I need the shaft that carries the worm in a robot's gearbox, 40 a year. Distances run from the motor's mounting face into the housing.

6202 bearings, bore 15 mm, sit at 6 to 17 and at 151 to 162. The first floats; the second is fixed in the housing and must take thrust both ways. A stock worm, bore 15 with a 4 mm cross hole at 27, fills 17 to 69. The motor ends in a flat tang, 14 wide and 4 thick, from 5 to 12.5; it must feel no thrust.

At 107 a gear of 78 mm tip diameter turns on an axis that crosses 42.5 mm above this one. When disengaged, its face stands 7.5 mm from this shaft's centre plane. Peak loads: 3.3 N m, 1.27 kN thrust and 530 N sideways at the worm, at 3,200 rpm.

The sliding gear sets the shape. Its nearest corner comes within √(7.5² + 3.5²) = 8.3 mm of the shaft's axis, so a plain 20 mm shaft would hit it. I turn a waist of 15 mm diameter and 40 mm length there, with sloping ends, which leaves 0.8 mm.

Elsewhere between worm and tail bearing the shaft is 20 mm, which gives a shoulder for each. A circlip groove behind the tail bearing holds the shaft the other way, so thrust both ways ends there. The worm is pinned through its cross hole.

The motor's tang enters a slot 4.1 mm wide and 7.5 deep. Its floor is 1 mm beyond the tang's tip, so torque passes and thrust does not.

Bending is worst where the 15 mm worm seat meets its shoulder: about 22 N m, or 67 MPa. It reverses 3,200 times a minute, so I use 42CrMo4, with ground bearing and worm seats.

CAD program (FreeCAD, mm):

```python
"""Worm shaft. The motor's tang drives it by a slot, which passes no thrust to the armature."""

import FreeCAD as App
import Part
from FreeCAD import Vector

LEAD_IN = 0.5
BEARING = {"6000": (10, 15.1, 26, 8), "6001": (12, 17.1, 28, 8), "6004": (20, 27, 42, 12), "6005": (25, 32, 47, 12),
           "6201": (12, 18.4, 32, 10), "6202": (15, 21.4, 35, 11)}  # bore, inner ring, outside, width
CASE_Y = (-107, 64)
ROOM_Y = (-89, 42)
SPUR_MODULE = 2
PINION_TEETH = 17
GEAR_TEETH = 37
COUNTER_Y = -SPUR_MODULE * (PINION_TEETH + GEAR_TEETH) / 2
WORM_L = 32
WORM_HUB = (21, 20)
WORM_SHAFT_D = 20
THRUST_SHOULDER = (31, 2)
TANG = (14, 4, 7.5)
WAIST = (15, 40, 7)  # where the output gear slides over the worm shaft: diameter, length, each slope's length
SHAFT_CIRCLIP = (14.3, 18.7, 1)
CIRCLIP_PLAY = 0.1


def revolved(*points):
    """A turned body from its half section (radius, z); a third number chamfers that corner."""
    corners = [Vector(p[0], 0, p[1]) for p in points]
    section = []
    for i, p in enumerate(points):
        corner = corners[i]
        if len(p) == 3:
            for neighbour in (corners[i - 1], corners[(i + 1) % len(corners)]):
                direction = (neighbour - corner).normalize()
                section.append(corner + direction * p[2])
        else:
            section.append(corner)
    face = Part.Face(Part.makePolygon(section + [section[0]]))
    return face.revolve(Vector(0, 0, 0), Vector(0, 0, 1), 360)


WORM_BORE, _, WORM_SEAT, WORM_BEARING_W = BEARING["6202"]
WORM_MIDDLE, TAIL = COUNTER_Y - CASE_Y[0], ROOM_Y[1] + THRUST_SHOULDER[1] - CASE_Y[0]
WORM_FRONT, TAIL_END = WORM_MIDDLE - WORM_L / 2 - WORM_HUB[1], TAIL + WORM_BEARING_W
WORM_START, WORM_END, WORM_PIN = WORM_FRONT - WORM_BEARING_W, TAIL_END + 3.5, WORM_FRONT + WORM_HUB[1] / 2
WORM_BACK, WORM_JOURNAL = WORM_MIDDLE + WORM_L / 2, WORM_BORE + 0.012  # m5
SHAFT_GROOVE = (SHAFT_CIRCLIP[0], TAIL_END, TAIL_END + SHAFT_CIRCLIP[2] + CIRCLIP_PLAY)
WAIST_LINE = [(d / 2, k * (WAIST[1] / 2 + run) - CASE_Y[0]) for k, d, run in ((-1, WORM_SHAFT_D, WAIST[2]), (-1, WAIST[0], 0), (1, WAIST[0], 0), (1, WORM_SHAFT_D, WAIST[2]))]


def worm_shaft_blank():
    j, r, (root, low, high) = WORM_JOURNAL / 2, WORM_SHAFT_D / 2, SHAFT_GROOVE
    return revolved((0, WORM_START), (j, WORM_START, LEAD_IN), (j, WORM_BACK), (r, WORM_BACK, 0.3), *WAIST_LINE, (r, TAIL, 0.3), (j, TAIL), (j, low), (root / 2, low), (root / 2, high), (j, high),
                    (j, WORM_END, LEAD_IN), (0, WORM_END))


slot_w = TANG[1] + 0.1
slot = Part.makeBox(WORM_SHAFT_D, slot_w, TANG[2], Vector(-WORM_SHAFT_D / 2, -slot_w / 2, WORM_START))
pin_hole = Part.makeCylinder(2, WORM_SHAFT_D, Vector(-WORM_SHAFT_D / 2, 0, WORM_PIN), Vector(1, 0, 0))

result = worm_shaft_blank().cut(slot).cut(pin_hole)
Part.show(result)
```
